A cap closes the centre of a mower's wheel and hides the axle screw.

Datum: the flat land round the hole, on the wheel axis; z outward; mm.

- Land: 45 across. Hole: 33 bore, with a groove to radius 16.8 from z = -4.3 to -5.4 and sloped flanks on both sides.
- Inside the hole: a screw head 9.5 across up to z = -3.75, and a washer 30 across up to z = -6.5.
- It may stand out by 5 at most.
- It goes on by hand and stays on through hedges and washing. It comes off again without damage when the wheel is serviced, a few times in its life.
- Sunlight and frost.
- 60,000 a year.

Nothing loads this cap except a passing twig, so it can snap in, and a service hand needs no tool but a thin blade under its edge.

It is an ASA disc 38 mm across and 3 mm high, which overlaps the hole by 2.5 mm all round. Four fingers, each 8 mm wide, stand in two pairs under it. Separate fingers bend where a closed ring would have to shrink. They end at z = -6.1, outside the washer's edge.

Each barb projects about 0.3 mm into the groove. Bending the finger by that amount over some 4.6 mm strains its 1.4 mm root by about 3 %, which is high for ASA. I therefore keep the barb this small and thin the finger toward its tip; repeated removal is to be tested. The barb is ramped on both sides: a long ramp to go in, a steeper one that still lets it pull out.

The model, in FreeCAD:

```python
"""Wheel cap."""

import math
import FreeCAD as App
import Part
from FreeCAD import Vector

DRAFT = 1
BARB, FINGER_W = 0.3, 8  # of the snaps
CAP_D, CAP_SEAT_D, CAP_T, CAP_BARB_Z = 38, 33, 3, 4.8


def lean(height, draft=DRAFT):
    return abs(height) * math.tan(math.radians(draft))


def oblong(w, l, x, y, z):
    """A rectangular wire centred on (x, y) at height z."""
    corners = [Vector(x + w / 2, y - l / 2, z), Vector(x + w / 2, y + l / 2, z), Vector(x - w / 2, y + l / 2, z), Vector(x - w / 2, y - l / 2, z)]
    return Part.makePolygon(corners + corners[:1])


def section(points):
    """A face in the XZ plane through points (r, z), to revolve."""
    return Part.Face(Part.makePolygon([Vector(r, 0, z) for r, z in points + points[:1]]))


def turned(points, angle=360):
    return section(points).revolve(Vector(0, 0, 0), Vector(0, 0, 1), angle)


def finger(points, side=0):
    """A snap finger on +x, set off to one side: a turned section that narrows from its root, the first point, toward its tip."""
    root, tip = points[0][1], min(z for _, z in points)
    narrowing = 2 * lean(tip - root)
    slab = Part.makeLoft([oblong(40, FINGER_W, 20, side, root), oblong(40 - narrowing, FINGER_W - narrowing, 20, side, tip)], True, True)
    return turned(points).common(slab)


r, seat, barb = CAP_D / 2, CAP_SEAT_D / 2 - 0.03, CAP_SEAT_D / 2 + BARB - 0.01
hook = [(seat, 0), (seat, 0.7 - CAP_BARB_Z), (barb, 0.3 - CAP_BARB_Z), (barb, -CAP_BARB_Z), (seat - 0.3, -CAP_BARB_Z - 1.3), (seat - 1.25, -CAP_BARB_Z - 1.3), (seat - 1.4, 0)]
cap = turned([(0, CAP_T), (r - 1.6, CAP_T), (r - 0.3, CAP_T - 1.2), (r, 0), (seat - 1.4, 0), (seat - 1.45, 0.6), (0, 0.6)])
# snap fingers
fingers = [finger(hook, side * (FINGER_W / 2 + 2)).rotated(Vector(0, 0, 0), Vector(0, 0, 1), angle) for angle in (0, 180) for side in (1, -1)]

result = cap.multiFuse(fingers).removeSplitter()
Part.show(result)
```
